An operator starts and resets a site robot from its rear wall. This part carries those controls and closes the opening behind them.

Positions are seen from outside, from the opening's centre:

- The wall is 2 mm painted steel, with an opening 226 wide and 224 high.
- The part lines up with the wall's edges, 125 to the right and 124 above.
- Two 22 mm panel buttons, heads 29 across, at (90, 44) and (90, 11). Their bodies reach 44 mm behind the face.
- A battery gauge, 81 × 48, at (74, −73), with two M4 screws 57 apart, level, and a lead of up to 8 mm.
- Pushed by gloved hands, splashed with putty, washed by hand.
- The joint with the wall must be tight. 100 a year.

This is a shallow lid for a hole in a sheet steel wall, so I make it from the same kind of sheet. It is 2 mm DC01, laser cut and folded, then welded to the wall and painted with it. A weld all round is tight without a gasket and shows no screws.

The face is 250 × 248 mm, which reaches the wall's two edges and laps the opening by 12 mm on every side. Four flanges, 16 mm deep, stand on the wall and stiffen the face against a push. The corners are relieved by 4 mm so that all four flanges fold freely; the weld closes them.

The buttons get 22.4 mm holes. The gauge has two 4.5 mm screw holes and a 10 mm hole for its lead. All of them lie within the opening, so the button bodies behind the face clear the wall.

The model, in CadQuery:

```python
"""Control box. The origin is the middle of the face's outside; seen from outside, x points left and y up, and z points toward the wall."""

import cadquery as cq

CLEAR = {3: 3.4, 4: 4.5, 5: 5.5, 6: 6.6, 8: 9, 10: 11}  # ISO 273, medium
BUTTON_HOLE, LEAD_HOLE = 22.4, 10
ROOF_Z = 1400
SHEET = 2
STEP_X = 175
CONTROL_BOX = dict(x0=-75, z0=1152, proud=16, buttons=((140, 1320), (140, 1287)))
GAUGE = dict(name="battery gauge with display, 48 V", w=81, h=48, deep=8, r=4, finish="#55565c plastic", grams=90, at=(124, 1203), hole=LEAD_HOLE)


def bore(places, d, depth):
    """The cutter for a hole upward from each place."""
    return cq.Workplane("XY").pushPoints(places).circle(d / 2).extrude(depth)


def folded(w, length, deep, t):
    """A bent sheet, t thick, with flanges up at -x and x; the inside radius is t."""
    inside = (
        cq.Workplane("XY", origin=(0, 0, t))
        .box(w - 2 * t, length, deep, centered=(True, True, False))
        .edges("|Y and <Z")
        .fillet(t)
    )
    return (
        cq.Workplane("XY")
        .box(w, length, deep, centered=(True, True, False))
        .edges("|Y and <Z")
        .fillet(2 * t)
        .cut(inside)
    )


def tray(w, h, deep, t):
    """A w x h sheet on z = 0 with flanges folded up on four sides."""
    sides = folded(w, h - 4 * t, deep, t)
    ends = folded(h, w - 4 * t, deep, t).rotate((0, 0, 0), (0, 0, 1), 90)
    return sides.union(ends)


def studs(f, x, y):
    return [(x - (f["w"] / 2 - 12), y), (x + (f["w"] / 2 - 12), y)]


BOX_W, BOX_H = STEP_X - CONTROL_BOX["x0"], ROOF_Z - CONTROL_BOX["z0"]


def on_face(x, z):
    """The place on the box's face of a point x, z on the rear."""
    return (STEP_X - BOX_W / 2 - x, z - (ROOF_Z - BOX_H / 2))


gauge_at = on_face(*GAUGE["at"])
box = (
    tray(BOX_W, BOX_H, CONTROL_BOX["proud"], SHEET)
    .cut(bore([on_face(*at) for at in CONTROL_BOX["buttons"]], BUTTON_HOLE, SHEET))
    .cut(bore(studs(GAUGE, *gauge_at), CLEAR[4], SHEET))
    .cut(bore([gauge_at], GAUGE["hole"], SHEET))
)

result = box
```
